- Job: hold a pool robot down on the floor with at least 100 g, and clamp the root of a rubber flap evenly along 160 mm.
- Seat: three screw bosses in a row, 60 mm apart, with the middle one as datum. The flap is 1 mm thick and the bosses stop the bar 0.8 mm above the flap's seat.
- Screws: 2.9 mm tapping screws with pan heads, 9.5 mm long, which need at least 6 mm in the boss.
- Room: 16 mm from the screw line toward the flap's free edge, 20 mm the other way, and 106 mm to each side of the datum.
- It lies in dirt and chlorinated water, and is rinsed by hand.
- 100,000 a year.

Steel gives much weight in a flat space without the poison of lead or the price of brass, and stainless 304 needs no paint that grit could wear off. A press pierces and blanks the bar in one stroke, which suits 100,000 a year.

The bar is 170 x 30 x 3 mm. That is 15.2 cm³, or 120 g. Under water it loses 15 g of that to buoyancy, so it holds the robot down with 105 g. A bar only as long as the flap's root, 160 mm, would hold with 99 g, 1 g short of the need. The longer bar reaches 5 mm past the root at each end, and stays 21 mm within the room there. At 30 mm wide it stays 1 mm clear of the limit on the flap's free side.

The thickness serves twice. It keeps the bar stiff between screws 60 mm apart, so the flap's root is pressed from 1 to 0.8 mm along its length. It also leaves 6.5 mm of each 9.5 mm screw for the boss.

Three 3.6 mm holes clear the 2.9 mm screws and allow for the spacing of moulded bosses. The corners have a 4 mm radius. Tumbling takes off the burrs that would cut the flap or a hand, and passivating cleans the cut edges.

The part in CadQuery (millimetres):

```python
"""Ballast bar."""

import cadquery as cq

BAR_T = 3
BAR_W = 30
BAR_L = 170  # longer than the flap's root, to hold down with 105 g under water
BALLAST_SCREWS = (-60, 0, 60)

result = (
    cq.Workplane("XY")
    .box(BAR_L, BAR_W, BAR_T, centered=(True, True, False))
    .edges("|Z")
    .fillet(4)
    .faces(">Z")
    .workplane(origin=(0, 0, BAR_T))
    .pushPoints([(x, 0) for x in BALLAST_SCREWS])
    .hole(3.6)
)
```
